A 20 kg roll of stretch film stands upright on a wrapper's carriage and turns as film is drawn off. This part is the spindle at its centre.

- It stands on an 8 mm base plate, fixed from below.
- Two plastic cones hold the roll's 76 mm core and turn on the part. They will be bored to suit it, up to 30 mm.
- The upper cone's top face lies 558 mm above the base. On it sit a 1.5 mm washer and a brake spring, which gives its 120 N when 22.5 mm long.
- A cap and a hand knob with an M8 x 10 stud close the top. The knob must always set the same brake force.
- Emergency stop: 110 N sideways, 279 mm up.
- The operator lifts each new roll over the top.
- 40 a year.

The length sets the brake. If the cap comes to rest on the post's end, the spring is always 22.5 mm long, however hard the knob is turned. That puts the end at 558 + 1.5 + 22.5 = 582 mm.

The emergency stop puts 110 N x 279 mm = 31 Nm on the foot, only 20 MPa in a 25 mm bar. The diameter is there for the joint: one M10 screw holds the post, and a foot 25 mm across keeps it square while leaving 7.5 mm of wall round the thread.

Free-cutting bar is used at its stock diameter, so the lathe only faces, chamfers and taps it: M10, 26 mm deep, below and M8, 14 mm deep, on top. The top edge tapers by 3 mm all round to lead the cone on, and still leaves a 19 mm face for the cap. Zinc plating protects it.

CAD program (build123d, mm):

```python
"""Roll post."""

from math import radians, tan
from build123d import *

PITCH = {3: 0.5, 4: 0.7, 5: 0.8, 6: 1, 8: 1.25, 10: 1.5, 12: 1.75, 16: 2}
ROLL_POST_D = 25
ROLL_POST_L = 582
UP = (0, 0, 1)
DOWN = (0, 0, -1)
BASED = (Align.CENTER, Align.CENTER, Align.MIN)
CUT = Mode.SUBTRACT


def boss(at, along, d, length, mode=Mode.ADD):
    with Locations(Plane(at, z_dir=along)):
        Cylinder(d / 2, length, align=BASED, mode=mode)


def drill(at, along, d, depth):
    boss(at, along, d, depth, CUT)


def tap(at, along, size, depth):
    """A blind tapped hole: the thread, four pitches of core hole, and the drill's point."""
    core, floor = size - PITCH[size], depth + 4 * PITCH[size]
    drill(at, along, size, depth)
    drill(at, along, core, floor)
    with Locations(Plane(at, z_dir=along).offset(floor)):
        Cone(core / 2, 0, core / 2 / tan(radians(59)), align=BASED, mode=CUT)


def turned(*steps, mode=Mode.ADD):
    """Revolves the outline (diameter, z), ... about z."""
    with BuildSketch(Plane.XZ) as sketch:
        with BuildLine():
            Polyline([(d / 2, z) for d, z in steps], close=True)
        make_face()
    revolve(sketch.sketch, Axis.Z, mode=mode)


with BuildPart() as part:
    turned((0, 0), (ROLL_POST_D, 0), (ROLL_POST_D, ROLL_POST_L - 3), (ROLL_POST_D - 6, ROLL_POST_L), (0, ROLL_POST_L))
    tap((0, 0, 0), UP, 10, 26)
    tap((0, 0, ROLL_POST_L), DOWN, 8, 14)

result = part.part
```
